This piece closes the front of a quadcopter's body against hose jets, -20 to 50 °C. Datum: amid the rotors at arm height, x right as seen from the front, y aft, z up, mm.

- Cast tub behind: front at y = -112.4 at z = 0, 64 wide, 45° cheeks back to x = ±65.9, z = -22 to 17.
- Side shells, 136 across, start at y = -76, with foam on their front edges that is squeezed to 1 mm. The roof's foam lands at z = 130, and its lip hangs down outside to z = 128.5 and holds the top edge.
- Arm stubs, 30 wide and 28 high, leave at (±47, -106, 0), 30° ahead of x. From each a tang, 24 wide and 17 high, runs on inward through a notch in the tub's rim; the rubber seal round it stands up to z = 17.35.
- Forward glasses (x, z): 9 mm at (±51, 113.5), foam rings ending at y = -103; 17 mm at (-11, 112.5) and 9 mm at (18, 106) and (18, 119), rings ending at y = -113. The 17 mm one is a camera that sees 145°; its lens is 14 mm wide at y = -114 and bulges to y = -115.8.
- A snap-in vent wants a 5 mm hole in a 5 mm panel at (-44, 50).
- The gimbal truss's M3 screws pass through at (±16, 0) into the tub.

We need 20,000 a year.

Everything this piece covers lies behind it, and its openings face forward, so it can be one PC-ABS moulding drawn off along y. The wall is 2 mm and follows the tub's flat face and 45° cheeks. Ledges press on the two arm seals, but elsewhere the nose only laps the tub, with a gap of 0.2 mm at the rim, and outboard of x = 52 the lap is just 3 mm deep: a hose jet would get through. So a bead of alkoxy-cure silicone closes this joint. It is laid along the outside of the tub's rim, from one side shell to the other, just before the nose slides on. Silicones that give off acetic acid or oxime won't do, as they can crack PC-ABS. The bead needs a day to cure before it meets water, and whoever takes the nose off must cut it and lay a new one.

The outer glasses sit behind slanted cheeks. Round turrets bring a flat window out to y = -105 there, with a 9.8 mm hole and a 2 mm front for the foam ring to press on. The hole for the 17 mm glass starts at 18 mm and flares outward, and its edge must stay out of view: the camera sees 72.5° to each side. With a raised ring round it the hole would be 19.4 mm wide at y = -117, which is only 42° off the axis from the rim of the lens. Without the ring, but plain, it would be 18.8 mm wide at y = -115, or 68° off. So there is no ring, and the hole is countersunk to 24 mm at y = -115. That is 79° off, and stays out of view even if the nose sits half a millimetre too far forward. The price is that the lens stands 0.8 mm out of the face, unguarded. The vent gets its own turret with a 5 mm thick front.

Outboard of x = 39.8 the nose is cut away below z = 14.1, so it slides on from the front with the arms in place. Above each stub the face flares out to meet it. Just inboard of the stub, above and below the tang, a solid flare would be up to 6 mm thick, and would sink; so it is cored from behind to a 2 mm wall, which also makes room for the tang. Two bosses reach back almost to the tub, so the truss screws clamp the nose without bending its wall.

The model, in build123d:

```python
"""Nose."""

import math
from build123d import *

FRONT_MOTOR, REAR_MOTOR = (366, -290), (315, 291)
FRONT_SWEEP, REAR_SWEEP = 30, 35
FRONT_REACH, REAR_REACH = 310, 289  # hinge to motor
REAR_SKEW = 22  # the rear hinges are rolled, so that these arms fold over the front ones
WALL = 2
BODY_HALF, FACE_HALF = 68, 33
NOSE_Y = -115
NOSE_SEAM_Y = -77
BELLY_Z = -22
RIM_Z = 17
EAVE_Z = 131
STEREO_X, STEREO_Z, STEREO_Y = 51, 113.5, -104
PILOT_CAMERA, RANGER, RANGER_PITCH = (-11, 112.5), (18, 112.5), 13
VENT = (-44, 50)
SEAM_GAP = 1
FRONT_STUB = 58
REAR_STUB = 30
STUB_W = 30
STUB_H = 28
TRUSS_SCREW_X = 16


def slope(angle):
    return math.tan(math.radians(angle))


BOTH = (1, -1)
HERE, FLIP = Location(), Rot(X=180)
FORWARD, BACKWARD = Rot(X=90), Rot(X=-90)  # z turned to -y and to +y
SIDES = (1, -1, -1, 1)
HEADINGS = (-FRONT_SWEEP, 180 + FRONT_SWEEP, 180 - REAR_SWEEP, REAR_SWEEP)
REACHES = (FRONT_REACH, FRONT_REACH, REAR_REACH, REAR_REACH)
STUBS = (FRONT_STUB, FRONT_STUB, REAR_STUB, REAR_STUB)
TIP_SEATS = [Pos(s * x, y) * Rot(Z=h) for s, (x, y), h in zip(SIDES, (FRONT_MOTOR, FRONT_MOTOR, REAR_MOTOR, REAR_MOTOR), HEADINGS)]
ROOT_SEATS = [t * Pos(-r, 0, 0) * Rot(X=a) for t, r, a in zip(TIP_SEATS, REACHES, (0, 0, REAR_SKEW, -REAR_SKEW))]
SEAMS = [r * Pos(-s, 0, 0) for r, s in zip(ROOT_SEATS, STUBS)]
TRUSS_SCREWS = [Pos(s * TRUSS_SCREW_X, NOSE_Y, 0) * FORWARD for s in BOTH]


def outline(corners, inset=0):
    """A sketch through corners (x, y) or (x, y, radius), drawn in by inset."""
    spots = [Vector(c[0], c[1]) for c in corners]
    hand = math.copysign(1, sum(a.cross(b).Z for a, b in zip(spots, spots[1:] + spots[:1])))
    turns = []
    for k, corner in enumerate(corners):
        a, b = (spots[k] - spots[k - 1]).normalized(), (spots[(k + 1) % len(spots)] - spots[k]).normalized()
        at = spots[k] + Vector(-a.Y - b.Y, a.X + b.X) * (hand * inset / (1 + a.dot(b)))
        if len(corner) < 3:
            turns.append([at])
            continue
        radius, half = max(corner[2] - inset * hand * math.copysign(1, a.cross(b).Z), 0.3), math.acos(a.dot(b)) / 2
        run = radius * math.tan(half)
        turns.append([at - a * run, at + (b - a).normalized() * (radius / math.cos(half) - radius), at + b * run])
    edges = []
    for turn, following in zip(turns, turns[1:] + turns[:1]):
        if len(turn) == 3:
            edges.append(Edge.make_three_point_arc(*turn))
        edges.append(Edge.make_line(turn[-1], following[0]))
    return Face(Wire(edges))


def box(x0, x1, y0, y1, *radius):
    return [(x0, y0, *radius), (x1, y0, *radius), (x1, y1, *radius), (x0, y1, *radius)]


def centred(w, h, *radius, at=(0, 0)):
    return box(at[0] - w / 2, at[0] + w / 2, at[1] - h / 2, at[1] + h / 2, *radius)


def mirrored(half):
    """Corners for x > 0, completed about the y axis."""
    return half + [(-c[0], *c[1:]) for c in reversed(half)]


SIDEWAYS = Location(Plane.YZ)  # sketch in y and z, built along x


def blend(sections, on=HERE, mode=Mode.ADD):
    """A ruled loft through (corners, height, inset)."""
    return loft([on * Pos(0, 0, z) * outline(corners, inset) for corners, z, inset in sections], ruled=True, mode=mode)


def stepped(corners, levels, on=HERE, mode=Mode.ADD):
    """One outline at several (height, inset): drafted walls with broken edges."""
    return blend([(corners, z, inset) for z, inset in levels], on, mode)


def pad(corners, start, end, draft=0, inset=0, on=HERE, mode=Mode.ADD):
    """An extrusion that narrows toward its end by the draft."""
    if draft:
        return stepped(corners, [(start, inset), (end, inset + abs(end - start) * slope(draft))], on, mode)
    return extrude(on * Pos(0, 0, start) * outline(corners, inset), end - start, dir=Plane(on).z_dir, mode=mode)


def pocket(*sizes, **options):
    return pad(*sizes, **options, mode=Mode.SUBTRACT)


def turned(profile, on=HERE, mode=Mode.ADD):
    """A revolve of (radius, z) or (radius, z, fillet) about z."""
    return revolve(on * FORWARD * outline(profile), Axis(on.position, Plane(on).z_dir), mode=mode)


def peg(on, d, start, end, draft=0):
    plane = Plane(on * Pos(0, 0, start) * (HERE if end > start else FLIP))
    length = abs(end - start)
    return Solid.make_cone(d / 2, d / 2 - length * slope(draft), length, plane) if draft else Solid.make_cylinder(d / 2, length, plane)


def bosses(places, d, start, end, draft=0):
    add([peg(on, d, start, end, draft) for on in places])


def holes(places, d, start, end, draft=0):
    add([peg(on, d, start, end, draft) for on in places], mode=Mode.SUBTRACT)


NOSE_PLAN = mirrored([(FACE_HALF, NOSE_Y, 9), (BODY_HALF, -80, 5), (BODY_HALF, -60)])
SEAL_LEDGE = [(29, -114), (32.5, -114), (52, -94.5), (52, -89.6), (29, -112.6)]  # bears on a root seal; a bead of silicone closes the rest of the joint with the tub
CHEEK_SEAM = [(69, 98), (42, 83), (42, 24), (42.8, 24), (42.8, 82.5), (69, 97.1)]


def stub_flare(rise, inset=0):
    """Loft sections of the flare at an arm stub, or of the room in it; rise is how far its inner end stands above the stub."""
    rows = [(-14, 0.5, rise), (-6, 0.2, 4), (-0.3, 0, 2)]
    return [(box(-STUB_W / 2 - wide, STUB_W / 2 + wide, -STUB_H / 2 - high / 3, STUB_H / 2 + high, 6), x, inset) for x, wide, high in rows]


front = lambda x, z: Pos(x, 0, z) * BACKWARD
eyes = [front(s * STEREO_X, STEREO_Z) for s in BOTH]
with BuildPart() as nose:
    stepped(NOSE_PLAN, [(BELLY_Z, 1), (BELLY_Z + 4, 0), (EAVE_Z - SEAM_GAP, 0)])
    sunk = pad(NOSE_PLAN, 0, EAVE_Z, inset=0.4, mode=Mode.PRIVATE)
    for s, seam in zip(BOTH, SEAMS):
        add(pad([(s * x, z) for x, z in CHEEK_SEAM], 81, 120, on=FORWARD, mode=Mode.PRIVATE) - sunk, mode=Mode.SUBTRACT)
        blend(stub_flare(15), seam * SIDEWAYS)  # the face flows out into the arm stubs
    pad(centred(17, 30, 8, at=RANGER), -NOSE_Y - 0.2, -NOSE_Y + 1.6, 45, on=FORWARD)
    for eye in eyes:
        turned([(0, -84), (11, -84), (8.5, STEREO_Y - 1, 2), (0, STEREO_Y - 1)], eye)
    turned([(0, -93), (10, -93), (8.5, -104, 5), (4.5, -109), (0, -109)], front(*VENT))
    pocket(NOSE_PLAN[:2] + [(BODY_HALF, -50), (-BODY_HALF, -50)] + NOSE_PLAN[-2:], BELLY_Z - 1, EAVE_Z + 1, inset=WALL)
    pocket(box(-80, 80, NOSE_SEAM_Y, -50), BELLY_Z - 1, EAVE_Z + 1)
    for s, seam in zip(BOTH, SEAMS):
        pocket(box(s * 39.8, s * 80, BELLY_Z - 5, STUB_H / 2 + 0.1), 70, 125, -0.7, on=FORWARD)
        blend(stub_flare(4.5, WALL), seam * SIDEWAYS, Mode.SUBTRACT)  # cored below the seal's ledge, which also clears the tang
        pad([(s * x, y) for x, y in SEAL_LEDGE], RIM_Z + 0.1, RIM_Z + 1.3)
    holes(eyes, 16, -80, STEREO_Y + 1, 4)
    holes(eyes, 9.8, -90, -110)
    holes([front(*VENT)], 15, -92, -104, 7)
    holes([front(*VENT)], 5, -100, -112)
    holes([front(*PILOT_CAMERA)], 18, NOSE_Y + 3, NOSE_Y - 3, -8)
    holes([front(*PILOT_CAMERA)], 18, NOSE_Y + 1, NOSE_Y - 0.1, -72)  # countersunk to 24 mm, out of the camera's view
    holes([front(RANGER[0], RANGER[1] + s * RANGER_PITCH / 2) for s in BOTH], 9.4, NOSE_Y + 3, NOSE_Y - 3, -2)
    bosses(TRUSS_SCREWS, 8, -1, -2.55)
    holes(TRUSS_SCREWS, 3.4, 1, -4)

result = nose.part
```
